The outer panel of a drone's wing comes off for transport. Its spar, a tube of Ø31.75 mm, slides into the inner wing, and this part receives it. Measured outward from the inboard end of the joint, the spar enters at 314.5 mm and reaches back to 0. Two ribs, bored to suit, hold the part at 2 to 6.8 mm and at 308 to 314.5 mm. Two M5 screws come from below at 45 and 85 mm and lock into nuts in the spar. The main spar's flat face is 22 mm ahead of the tube's axis, and the skins are at least 24 mm away from it. In the hardest pull-up the panel brings about 330 N m of bending at the outboard end. The joint must slide by hand after months outdoors. Eighty are needed a year.

A stock tube does all of this with two cuts, two holes and a coat: 7075-T6, Ø38.1 with a 3 mm wall, 314.5 mm long. Its 32.1 mm bore leaves 0.35 mm on the diameter for the spar to slide. Outside, 3 mm remain to the main spar's face.

The coat is for the months outdoors. Bare 7075 corrodes in the wet: the white crust can fill the 0.17 mm a side and seize the spar. So the tube is anodised, 10 µm thick and sealed, inside and out after drilling. Where the ribs are glued to it, the coat is roughened first. A bare spar would crust in the same gap, so its designer is asked for the same coat, and the spar is greased each time the panel goes on. The two coats take only about 0.02 mm of the 0.35.

The full length matters, because the bending arrives as a pair of opposite forces at the two ends. Over 0.31 m, 330 N m makes about 1.1 kN at each end, and both ends sit in a rib that takes it. Even if the tube had to carry all 330 N m itself, its 2,690 mm³ section would see about 120 MPa.

The two Ø5.5 holes for the lock screws are in the lower wall only, near the inboard end, where about a quarter of the bending or less is left. The screws just keep the panel from sliding out.

CAD program (CadQuery, mm):

```python
"""Spar sleeve. It lies along y, outboard positive, with z up; the joint's inboard end, the brief's 0, is at y = 1535."""

import cadquery as cq

CLEAR = {3: 3.4, 4: 4.5, 5: 5.5, 6: 6.6, 8: 9, 12: 12.2}  # clearance hole for each screw size
JOINT_S = 1850
SLEEVE_D = 38.1
SLEEVE_S = 1535
LOCK_SS = (1580, 1620)
SPAR_END = JOINT_S - 0.5

# Anodised 10 µm and sealed, inside and out, after drilling; the sizes are those before the coat.
sleeve = (
    cq.Workplane("XZ", origin=(0, SLEEVE_S, 0))
    .circle(SLEEVE_D / 2)
    .circle(SLEEVE_D / 2 - 3)
    .extrude(-(SPAR_END - SLEEVE_S))
)
holes = (
    cq.Workplane("XY", origin=(0, 0, -SLEEVE_D / 2))
    .pushPoints([(0, s) for s in LOCK_SS])
    .circle(CLEAR[5] / 2)
    .extrude(7)
)

result = sleeve.cut(holes)
```
